On a 25 mm shaft, two ball bearings 25 × 47 × 12 mm stand 40 mm apart, face to face. A sleeve is wanted between their inner rings.

- A bearing nut clamps both inner rings and the sleeve against a shoulder, with up to 5 kN
- Between the outer rings lies a second spacer with a 41 mm bore, which does not turn with the shaft
- The two spacers' lengths together decide the bearings' preload
- The inner rings' side faces end at 31.6 mm diameter; the sleeve must not reach the cages or balls beyond
- It has to slide on by hand over a shaft that is a press fit for the bearings
- Greased, in room air, no rust
- Quantity: 150 a year

This is a plain tube whose length matters more than anything else. It is turned from 304 and ground together with the outer spacer to one length, 40 mm, so that the preload comes out as planned. That holds only for bearings bought as a matched pair, ground by their maker for preload; plain ones would keep whatever play they have. The ends must be square, or the clamped nut would bend the shaft.

The bore is 25.1 mm, loose enough to slide over the bearing seats. The outside is 30 mm, which keeps the ends on the inner rings' faces and leaves 5.5 mm to the other spacer.

The wall is then 2.45 mm. With the edges broken by 0.5 mm, each end face has 125 mm². The bearings' own corners take up to 1 mm off their rings' faces, so in the worst case only 88 mm² of it touches, from 27 to 29 mm diameter. The nut's 5 kN gives 57 MPa there, little over a quarter of what 304 yields at, so the tube takes no lasting set. It does spring shorter by 5 µm under that force, and the preload shifts with it, so the preload is to be checked with the nut fully tightened.

CAD program (build123d, mm):

```python
"""Shaft inner spacer."""

import math
from build123d import *

EDGE = 0.5  # chamfer and lead-in


def tube(bore, outside, length):
    return [(bore, 0), (outside, 0), (outside, length), (bore, length)]


SHAFT_BEARING, SHAFT_SPACING = (25, 47, 12), 40  # 6005
SHAFT_LAND = 30
SHAFT_INNER_SPACER = tube(SHAFT_BEARING[0] + 0.1, SHAFT_LAND, SHAFT_SPACING)


def chamfered(profile):
    """A turned profile as radius, height, with its square outside corners broken wherever both faces are long enough."""
    points, out = [(d / 2, z) for d, z in profile], []
    for a, b, c in zip(points[-1:] + points, points, points[1:] + points[:1]):
        before, after = math.dist(a, b), math.dist(b, c)
        convex = (b[0] - a[0]) * (c[1] - b[1]) - (b[1] - a[1]) * (c[0] - b[0]) > 0
        square = (a[0] == b[0] or a[1] == b[1]) and (b[0] == c[0] or b[1] == c[1])
        if convex and square and b[0] > 0 and min(before, after) > 3.2 * EDGE:
            out += [tuple(q + (p - q) * EDGE / length for p, q in zip(end, b)) for end, length in ((a, before), (c, after))]
        else:
            out.append(b)
    return out


def section(profile, broken=True):
    """The half section of a round piece, to be revolved."""
    with BuildSketch(Plane.XZ) as half:
        Polygon(*(chamfered(profile) if broken else [(d / 2, z) for d, z in profile]), align=None)
    return half.sketch


profile = SHAFT_INNER_SPACER

with BuildPart() as piece:
    revolve(section(profile), Axis.Z)

result = piece.part
```
